The framed oak top of a bedside table is 36 mm thick, and its rear member closes the frame between two side members, 60 mm wide, that stand 362 mm apart and cover its ends. Measured up from the frame's underside, a centre panel enters the member's inner edge with a tongue 8 mm long and 8.8 mm thick that starts at 18 mm, and may press on it with up to 350 N close to the edge. Below, the member rests on the back panel and the rear legs; the room's humidity goes from 35% to 65%, and 3,000 are needed a year.

To match the frame, this is lacquered oak, 362 x 60 x 36 mm. The 60 mm width continues the side members' look and moves only about 0.7 mm over the seasons.

The inner edge has a groove 9 mm deep and 9 mm high, which leaves the tongue room for glue. It can run right out at both ends, because the side members cover them. The lip below the groove is 18 mm thick. Even if only 100 mm of it carried the 350 N, it would bend at about 0.6 N/mm².

Two 8 mm dowels at each end, 24 mm apart, keep the member from twisting. The inner one stays 7 mm clear of the groove. The rear edges are rounded 3 mm, and the edges at the joints stay square so that they close tightly. The piece is crosscut, routed, bored and lacquered.

The part in CadQuery (millimetres):

```python
"""Top rear."""

import cadquery as cq

BASE_W = 462
PANEL_T = 18
TOP_T, OVERHANG = 36, 10
MEMBER_W = 60
TOP_EDGE_R = 3
SLOT_W, SLOT_DEPTH = 9, 9  # groove for the centre panel
DOWEL_D = 8
DOWEL_DEPTH = 16
TOP_DOWELS = [(y, TOP_T / 2) for y in (16, 40)]
TOP_W = BASE_W + 2 * OVERHANG
FIELD_W = TOP_W - 2 * MEMBER_W
SLOT_Z = TOP_T - PANEL_T
BOTH = (-1, 1)
BOARD = (True, False, False)

groove = cq.Workplane(origin=(0, MEMBER_W - SLOT_DEPTH, SLOT_Z)).box(FIELD_W, SLOT_DEPTH, SLOT_W, centered=BOARD)

result = (
    cq.Workplane()
    .box(FIELD_W, MEMBER_W, TOP_T, centered=BOARD)
    .edges("|X and <Y")
    .fillet(TOP_EDGE_R)
    .cut(groove)
)

for s in BOTH:
    dowels = (
        cq.Workplane("YZ", origin=(s * FIELD_W / 2, 0, 0))
        .pushPoints(TOP_DOWELS)
        .circle(DOWEL_D / 2)
        .extrude(-s * DOWEL_DEPTH)
    )
    result = result.cut(dowels)
```
